- Two of these work side by side to pull a sliding latch pin towards a fixed axle, and so keep a drone's arm locked.
- Both pins are 5 mm thick and have round grooves, 1 mm wide, with a root of 3.5 mm diameter.
- Distance between pin centres: 20.3 mm locked, 27.2 mm at release, 32.2 mm at the end of travel. Wear can bring it down to 17.4 mm.
- Pull of each spring: at least 1 N when worn in, and no more than 6 N at release.
- The grooves lie 5.5 mm either side of the middle. Walls start 9 mm from the middle, and the two springs must not touch.
- Both pins are already in place when the springs go on.
- 4,000 a year, for 2,000 folds in damp air.

The pull may only rise from 1 to 6 N over 10 mm of travel, so the spring must be soft. With 13 coils of 0.5 mm wire, 5.5 mm outside, the rate is 80,000 x 0.5⁴/(8 x 5³ x 13) = 0.38 N/mm.

It is close wound and measures 18.6 mm over the hooks when free. That gives 1.3 N worn in, 2.4 N locked and 5 N at release. At the end of travel it pulls 7 N, and the coils see 8 x 7 x 5/(π x 0.5³) = 710 MPa, a moderate stress for spring wire.

Close winding adds an initial tension, usually 0.6 to 1 N at this size, which these pulls leave out. The order must cap it at 0.8 N, which makes 5.8 N at release and 7.8 N at the end of travel. The coils then see 8 x 7.8 x 5/(π x 0.5³) = 790 MPa, which is still moderate. The hooks are the weak spot: there they bend at 32 x 7.8 x 2.5/(π x 0.5³) = 1,590 MPa, some 70% of the 2,200 MPa that drawn spring wire of this size bears. That is high, but they see it only when the latch is pulled right back.

Closed loops couldn't pass over pins that are already fitted. The hooks are therefore open half rounds, with a 3.6 mm mouth between tip and coils. The tip dips into the groove, but the coils meet the full 5 mm pin beside it, so the mouth must spring open to 1.75 + 2.5 = 4.25 mm. A push of about 2 N does that, and the wire springs back. The wire is zinc plated against damp, and baked afterwards so that the plating doesn't leave it brittle.

CAD program (CadQuery, mm):

```python
"""Latch spring. Close-wound tension spring as fitted, with its open hooks round the grooves of axle and latch pin."""

from math import hypot
import cadquery as cq

LATCH_X = -20
LATCH_Y = 3.5
WAIST_D = 3.5
SPRING_D, SPRING_WIRE, SPRING_COILS = 5.5, 0.5, 13  # the pair pulls 4.8 N seated, 2.5 N worn out and 10 N at release, plus up to 1.6 N of initial tension
HOOK_R, HOOK_ANGLE = 2.2, 180  # to the wire's middle
HOOK_SHANK = 3.6  # from a hook's middle to the coils: its mouth springs open over the pin
LATCH_DISTANCE = hypot(LATCH_X, LATCH_Y)
COIL_R = (SPRING_D - SPRING_WIRE) / 2
SPRING_L = LATCH_DISTANCE + WAIST_D + 2 * SPRING_WIRE  # over the hooks
SPRING_ENDS_L = 2 * (HOOK_R + HOOK_SHANK) + SPRING_WIRE  # both hooks

coils_l, hook_z = SPRING_L - SPRING_ENDS_L, HOOK_R + SPRING_WIRE / 2
wire = cq.Wire.makeCircle(SPRING_WIRE / 2, cq.Vector(HOOK_R, 0, hook_z), cq.Vector(0, 0, 1))
shank_dir = cq.Vector(COIL_R - HOOK_R, 0, HOOK_SHANK).normalized()
shank = cq.Solid.extrudeLinear(wire, [], shank_dir * (HOOK_SHANK + SPRING_WIRE))
hook = (
    cq.Workplane("XY", origin=(0, 0, hook_z))
    .moveTo(HOOK_R, 0)
    .circle(SPRING_WIRE / 2)
    .revolve(HOOK_ANGLE, (0, 0, 0), (0, 1, 0))
    .union(cq.Workplane(obj=shank))
)

coil = cq.Wire.makeHelix(
    coils_l / SPRING_COILS, coils_l, COIL_R, center=cq.Vector(0, 0, SPRING_ENDS_L / 2)
)
coil_start = cq.Plane(
    origin=(COIL_R, 0, SPRING_ENDS_L / 2), xDir=(1, 0, 0), normal=coil.tangentAt(0)
)
spring = (
    cq.Workplane(coil_start)
    .circle(SPRING_WIRE / 2)
    .sweep(cq.Workplane(obj=coil), isFrenet=True)
    .union(hook)
    .union(hook.rotate((0, 0, 0), (1, 0, 0), 180).translate((0, 0, SPRING_L)))
)

result = spring
```
